- Carries drive from a belt pulley to a mitre gear inside a robot's wrist.
- Datum: the face of the inner bearing that looks to the mitre gear; positive runs toward the pulley.
- Two ball bearings, 10 × 22 × 6, at 0 to 6 and 30 to 36, with a loose spacer between their inner rings. The inner rings are the tight ones.
- Mitre gear: bore 8 with a 3 mm keyway, from -16.9 to -2, held by its own set screw.
- Pulley: bore 8 with a 3 mm keyway, from 36 to 57.5. It bears on the outer bearing's inner ring and is held by an M3 end screw through a rim plate.
- Keys are 3 × 3 × 8.
- Torque 0.61 N m at peak, at up to 4,580 rpm.
- Grease at the gear, dry at the belt.
- 300 a year.

Torque hardly loads this shaft: beside a keyseat a round of 6.2 mm is left, and 16 × 610 / (π × 6.2³) gives 13 MPa. The bores of its neighbours set the diameters, so C45 without hardening is enough, turned in two chuckings.

The shaft is 73 mm long. A collar of 12.5 mm diameter, 2 mm wide, separates the mitre gear from the first bearing. From there the end screw clamps everything in one row: bearing, spacer, bearing, pulley. For that to work, the journal stops 0.2 mm before the outer bearing's face, and the tip stops 0.5 mm inside the pulley.

The journals are 10.01 mm, a light press for the inner rings. The ends are 7.99 mm, so that gear and pulley slide on. Two keyseats 1.8 mm deep are milled on the same side. The tip has an M3 thread 8 mm deep.

The part in OpenSCAD (millimetres):

```openscad
// Side shaft. Z runs toward the pulley, and the brief's datum lies at z = 26.

$fn = 96;
eps = 0.01;

PITCH = 0.5;   // M3
KEYWAY = 1.8;  // DIN 6885: depth in the shaft
EDGE = 0.3;
PRESS = 0.01;

// Servo motor
SERVO_SHAFT_D = 8;
SERVO_SHAFT_LENGTH = 25;
KEY_WIDTH = 3;
KEY_LENGTH = 8;

FORK_SIDE = 58;
CAP_T = 4;
MITRE_BACK = 24;

JOURNAL = 10;
SHOULDER_D = 12.5;
END_D = SERVO_SHAFT_D;
JOURNAL_FIT = JOURNAL + PRESS;
CAP_FACE = FORK_SIDE + CAP_T;
SHAFT_TIP = FORK_SIDE + SERVO_SHAFT_LENGTH;
SIDE_BEARING = MITRE_BACK + 2;
JOURNAL_END = CAP_FACE - 0.2;

// the middles of its two keyseats
PULLEY_KEY = SHAFT_TIP - KEY_LENGTH / 2 - 2;
MITRE_KEY = 17;
MITRE_END = 10;

END_FIT = END_D - 0.01;
END_SCREW = 3;
END_TAP = 8;

// The stepped shaft. Proud corners are chamfered.
module blank() {
    rotate_extrude()
        polygon([
            [0, MITRE_END],
            [END_FIT / 2 - EDGE, MITRE_END],
            [END_FIT / 2, MITRE_END + EDGE],
            [END_FIT / 2, MITRE_BACK],
            [SHOULDER_D / 2 - EDGE, MITRE_BACK],
            [SHOULDER_D / 2, MITRE_BACK + EDGE],
            [SHOULDER_D / 2, SIDE_BEARING - EDGE],
            [SHOULDER_D / 2 - EDGE, SIDE_BEARING],
            [JOURNAL_FIT / 2, SIDE_BEARING],
            [JOURNAL_FIT / 2, JOURNAL_END - EDGE],
            [JOURNAL_FIT / 2 - EDGE, JOURNAL_END],
            [END_FIT / 2, JOURNAL_END],
            [END_FIT / 2, SHAFT_TIP - EDGE],
            [END_FIT / 2 - EDGE, SHAFT_TIP],
            [0, SHAFT_TIP]
        ]);
}

// Threads are drawn at their major diameter.
module end_thread() {
    translate([0, 0, SHAFT_TIP - END_TAP])
        cylinder(d = END_SCREW, h = END_TAP + eps);
    translate([0, 0, SHAFT_TIP - END_TAP - 3 * PITCH])
        cylinder(d = END_SCREW - PITCH, h = 3 * PITCH + eps);
}

// Cuts a shaft's keyseat, toward +X.
module keyseat(shaft, key, length, z) {
    translate([shaft / 2 - KEYWAY, 0, z])
        rotate([90, 0, 90])
            linear_extrude(shaft / 2 + KEYWAY)
                hull()
                    for (side = [-1, 1])
                        translate([0, side * (length - key) / 2])
                            circle(d = key);
}

difference() {
    blank();
    end_thread();
    for (z = [MITRE_KEY, PULLEY_KEY])
        keyseat(END_D, KEY_WIDTH, KEY_LENGTH, z);
}
```
